Pupils turn this to raise and lower a microscope's tube. There is one at each end of a steel shaft. Distances are outwards from the face where it meets a 15 mm thrust washer.

- Shaft: 4.95 mm, with two flats 3.6 mm apart from 4 mm to 11.5 mm, then an M4 thread ending at 17.3 mm.
- A round nut, 10 mm in diameter and 4 mm high, clamps it against the washer with 66 N. The nut must sit at 13 mm and not stand proud.
- Normal torque is 80 N·mm, with no more than 10 N at the fingers.
- One knob must survive 0.8 N·m when forced against the end of travel.
- A neighbouring knob, 24 mm across, has its axis 44 mm away, and fingers must fit between the two.
- Sweaty fingers, damp cloths.
- 40,000 a year.

Forced torque on the small flats decides the material. They engage over 6.5 mm with a half-width of 1.7 mm, so the peak pressure is about 800/(2 x 6.5 x 1.7²/3) = 64 MPa. That is above what ABS stands; glass-filled nylon, PA6-GF30, carries it. At this volume it is injection-moulded.

The rim is about 32.8 mm across, so 80 N·mm takes 4.9 N. Eighty fine ribs give grip and run along the pull direction.

The back is hollow, leaving a rim, a web and a hub of 2 to 3 mm wall that cool evenly. The bore is round and slightly conical for the first 5 mm, then has its flats 3.7 mm apart. A recess 11 mm in diameter, with its floor at 13 mm, takes the nut within the knob's 17 mm length.

The part in CadQuery (millimetres):

```python
"""Coarse knob."""

from math import cos, radians, sin
import cadquery as cq

PINION_D = 5
PINION_FLAT = 1.8
KNOB_D, KNOB_L, KNOB_RIM_W, KNOB_RIBS, KNOB_RECESS_D, KNOB_HUB_L = 32.5, 17, 9, 80, 11, 13
KNOB_FLAT_Z = 5  # where the bore's two flats begin


def turned(*corners):
    """A round piece about z, from corners (diameter, z)."""
    section = cq.Workplane("XZ").polyline([(d / 2, z) for d, z in corners]).close()
    return section.revolve(360, (0, 0, 0), (0, 1, 0))


def polar(r, angle):
    return r * cos(radians(angle)), r * sin(radians(angle))


def ribbed(d, depth, count):
    return [polar(d / 2 - depth * (k % 2), 180 * k / count) for k in range(2 * count)]


rim, web = KNOB_L - KNOB_RIM_W, KNOB_L - 2.8

grip = (
    cq.Workplane("XY", origin=(0, 0, rim))
    .polyline(ribbed(KNOB_D + 0.2, 0.35, KNOB_RIBS))
    .close()
    .extrude(KNOB_RIM_W - 1, taper=0.6)
)
cap = (
    turned((0, rim), (KNOB_D + 0.3, rim), (KNOB_D + 0.25, rim + 1.3), (KNOB_D - 1, rim + 1.3),
           (KNOB_D - 1.2, KNOB_L), (0, KNOB_L))
    .faces(">Z").edges().fillet(0.9)
)
recess = turned((0, KNOB_L), (KNOB_D - 4, KNOB_L), (KNOB_D - 5.5, KNOB_L - 0.7),
                (KNOB_RECESS_D + 0.2, KNOB_L - 0.7), (KNOB_RECESS_D, KNOB_HUB_L), (0, KNOB_HUB_L))

# hub and hollow back
hollow = (
    turned((0, rim), (KNOB_D - 5, rim), (KNOB_D - 5.4, web), (15, web), (14.8, web - 3), (0, web - 3))
    .faces(">Z").edges(cq.selectors.RadiusNthSelector(-1)).fillet(1)
    .faces(">Z").edges(cq.selectors.RadiusNthSelector(0)).fillet(0.6)
)
hub = turned((0, 0), (10, 0), (10.4, web - 3), (0, web - 3))

bore = turned((0, 0), (PINION_D + 0.24, 0), (PINION_D + 0.1, KNOB_FLAT_Z), (0, KNOB_FLAT_Z))
flatted_bore = (
    cq.Workplane("XY")
    .circle(PINION_D / 2 + 0.03)
    .extrude(KNOB_L)
    .intersect(
        cq.Workplane("XY").box(2 * PINION_FLAT + 0.1, 2 * PINION_D, KNOB_L, centered=(True, True, False))
    )
)

result = grip.union(cap).cut(recess).cut(hollow).union(hub).cut(bore).cut(flatted_bore)
```
